An angler's boots rest on a row of four treads between the two side bars of a footplate. The bars are 25 mm square aluminium tubes with their inner faces 415 mm apart, and the treads sit at a pitch of 120 mm, level with the bars' top faces. One heel can put 800 N anywhere on a single tread. The footplate lives in mud and water, counts toward a tight carrying weight, and gets no heat treatment after it is joined. Yearly need: 8,000.

A heel in the middle of the 415 mm span is the worst case for the tread itself: 800 x 415 / 4 = 83 N m if the ends give no fixity. A stock 50 x 20 mm tube with 1.5 mm walls has a section modulus of about 1,400 mm³, so it sees about 60 MPa, in metal that keeps its full T6 strength.

The ends are welded to the bars, and their softened metal may carry about 52 MPa. Even if they were fully fixed, their worst moment would be 49 N m, or 35 MPa.

The 50 mm width leaves 70 mm gaps for mud to fall through. In 6063-T6 each slat weighs about 0.22 kg.

It is sawn square to 415 mm. One 4 mm vent is drilled in the middle of the underside, because the welds close both ends. The slat is powder coated with the footplate.

The part in CadQuery (millimetres):

```python
"""Slat."""

import cadquery as cq

VENT = 4  # in closed tubes that are welded
WALL = 2
TUBE, TUBE_R, THIN_WALL = 20, 1, 1.5
GUIDE_Y = 240
GUIDE_T = 4
BAR = 25
LINER_T = 2.5
SIDE_PLAY = 1
BAR_Y = GUIDE_Y - GUIDE_T - LINER_T - SIDE_PLAY - BAR / 2
SLAT_W = 50
SLAT_L = 2 * BAR_Y - BAR


def box_tube(w, h, length, wall=WALL):
    """Along z from 0."""
    return (
        cq.Workplane("XY")
        .rect(w, h)
        .extrude(length)
        .edges("|Z")
        .fillet(TUBE_R)
        .faces(">Z")
        .workplane()
        .rect(w - 2 * wall, h - 2 * wall)
        .cutThruAll()
    )


blank = box_tube(SLAT_W, TUBE, SLAT_L, THIN_WALL)

result = (
    blank.copyWorkplane(cq.Workplane("XZ", origin=(0, -TUBE / 2, SLAT_L / 2)))
    .circle(VENT / 2)
    .cutBlind(-2 * WALL)
)
```
